Two of these reach behind a gear and draw it off its shaft. Each hangs from a slider on a rail. Heights are from the rail's underside, y from the middle plane.

- Slider: two cheeks whose lips carry the hook at 8.6 mm below the rail. The lips start at y = 8 mm, and the pocket above them is 23.1 mm wide. The cheeks are 33 mm wide.
- The cheeks' pads press on the hook at y = 7 mm, 44.5 to 49.5 mm down. M6 bolts cross at 23 and 40 mm down.
- Claw face 155 mm down, with 15 mm of room below it.
- The slider's middle stops 37 mm from the shaft's axis; the work is 40 mm across or more, on shafts from 15 mm.
- Load 30 kN on the claw; the slider may cock.
- Used on both sides of the shaft; 16,000 a year.

A hook is bent hardest in its throat, so the grain should follow the corner. It is drop forged in 42CrMo4, hardened to about 46 HRC, then plated and baked. Turned half round, the same piece fits the other side, so one die serves both.

The pads fix the upper shank at 14 mm thick. Lower down it flares to 24 mm at the claw, and the milled face runs into the throat on an 8 mm radius. I estimate 1,200 MPa there at 30 kN, against a yield of 1,350, still to be tested.

The claw has 15.5 mm of flat, and its end is hollowed to lie close to a shaft. The heel is 13 mm below the face.

The head is 32 x 22 mm and 8.5 mm tall, and overlaps each lip by 3 mm. Round grooves under it avoid sharp roots. The ledges are crowned at R500, so a cocked head doesn't bear on its corners.

The part in build123d (millimetres):

```python
"""Hook."""

from math import radians, tan
from build123d import *

DRAFT, EDGE_R, CORNER_R, STOCK = 6, 1.5, 2, 1
BOLT_Z = (-23, -40)
BOLT_HOLE = 6.6
PLAY = 0.15
REACH, HOOK_L, SHOULDER_Z, SHOULDER_R, SHANK_W = 155, 168, -50, 3.5, 26
CLAW_X, CLAW_T, FLAT_X, THROAT_X, THROAT_R = 34.5, 4.5, 16, 7.5, 7
CLAW_CUTTER_D = 15.875  # the claw's flat runs out into the throat on its radius
PANEL_W, PANEL_Z, FLARE_Z = 18, (-48, -87), (-88, -149)
SHANK_T, CLAW_W, PANEL_DEPTH, FLARE_R = 14, 24, 2, 10
HOLLOW_R, HOLLOW_DEPTH = 25, 3  # the claw's end lies close to a shaft
TANG_W, TANG_R = 25, 20
HEAD_W, HEAD_T, HEAD_H = 32, 22, 8.5  # it hangs in the cheeks and cocks against the rail's underside
CORE_T, HEAD_ROOT_D = 8, 7.938  # a round groove in each face forms the head's ledge and its root
CROWN_R = 500  # the ledges are crowned, so the cocked head bears on some 15 mm of each lip, not on its corner
BACK = {  # x and z along the back and heel, at three distances from the parting
    0: [(-15.5, -100), (-14, -133), (-10.5, -153), (-5, -164), (8, -HOOK_L), (22, -164)],
    7: [(-14.5, -100), (-12, -133), (-7.5, -152), (-3, -162), (8, -166), (22, -163)],
    13: [(-13.5, -100), (-8, -133), (-2, -150.5), (1, -158.5), (8.5, -162.5), (22, -161)]}
RISE = tan(radians(DRAFT))
HEAD_Z = (-PLAY / 2, -PLAY / 2 - HEAD_H)
BOTTOM = (Align.CENTER, Align.MIN)


def rim(faces):
    """The edges round a patch of faces."""
    edges = [edge for face in faces for edge in face.edges()]
    return ShapeList(edge for edge in edges if edges.count(edge) == 1)


def both_sides(half):
    """A whole outline from the corners of its right half."""
    return [*half, *[(-x, y) for x, y in reversed(half) if x]]


def hook_outline(y):
    """The hook's section at y from the parting; the claw's face and end carry stock."""
    inset = y * RISE
    top, side = SHOULDER_Z - inset, SHANK_W / 2 - inset
    end, face = CLAW_X + 2 * STOCK - inset, -REACH + 2 * STOCK - inset
    with BuildSketch(Plane.XZ.offset(y)) as outline:
        with BuildLine():
            back = Spline((-side, top), *BACK[y], (end, -REACH - CLAW_T - (STOCK - inset) / 2))
            Polyline(back @ 1, (end, face), (THROAT_X - inset, face), (side, top), back @ 0)
        make_face()
        fillet(outline.vertices().sort_by(Axis.Y)[-2:], SHOULDER_R)
        fillet(outline.vertices().sort_by_distance((THROAT_X, face))[0], THROAT_R + inset)
        fillet(outline.vertices().group_by(Axis.X)[-1], CORNER_R)
    return outline.sketch


def hook_forging():
    with BuildPart() as shank:
        loft([hook_outline(y) for y in BACK])
        with BuildSketch(Plane.YZ) as flare:  # the shank widens to the claw
            with BuildLine():
                curve = TangentArc((-SHANK_T / 2, FLARE_Z[0]), (-CLAW_W / 2, FLARE_Z[1]), tangent=(0, -1))
                Polyline(curve @ 1, (-CLAW_W / 2, -2 * HOOK_L), (1, -2 * HOOK_L), (1, 0), (-SHANK_T / 2, 0), curve @ 0)
            make_face()
            fillet(flare.vertices().sort_by_distance(curve @ 1)[0], FLARE_R)
        extrude(amount=2 * CLAW_X, both=True, mode=Mode.INTERSECT)
        fillet(rim(shank.faces().filter_by(lambda f: f.normal_at().Y < -0.9)), EDGE_R)
    with BuildPart() as tang:  # it widens into the head
        with BuildSketch(Plane.XZ) as outline:
            Polygon(*both_sides([(TANG_W / 2 - 0.5, SHOULDER_Z - 2 * SHOULDER_R), (HEAD_W / 2, HEAD_Z[1]), (HEAD_W / 2, 2.5 * STOCK)]),
                    align=None)
            fillet(outline.vertices().group_by(Axis.Y)[1], TANG_R)
            fillet(outline.vertices().group_by(Axis.Y)[-1], 2 * EDGE_R)
        extrude(amount=HEAD_T / 2 + 1, taper=DRAFT)
        with BuildSketch(Plane.YZ) as side:  # a ramp leads from the tang's face up to the head's
            ramp = HEAD_Z[1] - 2 * STOCK
            Polygon((1, -HOOK_L), (1, HEAD_H), (-HEAD_T / 2, HEAD_H), (-HEAD_T / 2, ramp), (-SHANK_T / 2, ramp - (HEAD_T - SHANK_T) / 2),
                    (-SHANK_T / 2, -HOOK_L), align=None)
            fillet(side.vertices().filter_by(lambda v: -HOOK_L < v.Y < 0), 2 * EDGE_R)
        extrude(amount=HEAD_W, both=True, mode=Mode.INTERSECT)
        fillet(rim(tang.faces().filter_by(lambda f: f.normal_at().Y < -0.5)).sort_by(Axis.Z)[1:], EDGE_R)
    with BuildPart() as hook:
        add([shank.part, tang.part])
        with BuildSketch(Plane.XZ.offset(SHANK_T / 2)) as panel:
            with Locations((0, PANEL_Z[1])):
                Rectangle(PANEL_W, PANEL_Z[0] - PANEL_Z[1], align=BOTTOM)
            fillet(panel.vertices().group_by(Axis.Y)[0], PANEL_W / 2 - 0.5)
            fillet(panel.vertices().group_by(Axis.Y)[-1], CORNER_R)
        extrude(amount=-PANEL_DEPTH, taper=30, mode=Mode.SUBTRACT)
        mirror(about=Plane.XZ)
    return hook.part


with BuildPart() as hook:
    add(hook_forging())
    split(bisect_by=Plane.XY.offset(HEAD_Z[0]), keep=Keep.BOTTOM)
    with BuildSketch(Plane.YZ):  # the crowned ledges under the head
        with Locations((0, HEAD_Z[1] - HEAD_ROOT_D / 2)), GridLocations(CORE_T + HEAD_T, 0, 2, 1):
            SlotOverall(HEAD_T, HEAD_ROOT_D)
    revolve(axis=Axis((0, 0, HEAD_Z[1] + CROWN_R), (0, 1, 0)), mode=Mode.SUBTRACT)
    with BuildSketch(Plane.XZ):  # the claw's face
        with Locations((FLAT_X + CLAW_X / 2, CLAW_CUTTER_D / 2 - REACH)):
            SlotCenterToCenter(CLAW_X, CLAW_CUTTER_D)
    extrude(amount=CLAW_W, both=True, mode=Mode.SUBTRACT)
    with Locations((CLAW_X - HOLLOW_DEPTH + HOLLOW_R, 0, -REACH)):
        Cylinder(HOLLOW_R, CLAW_W, mode=Mode.SUBTRACT)
    with Locations(*[Plane.XZ.offset(SHANK_T / 2) * Pos(0, z) for z in BOLT_Z]):
        Hole(BOLT_HOLE / 2)

result = hook.part
```
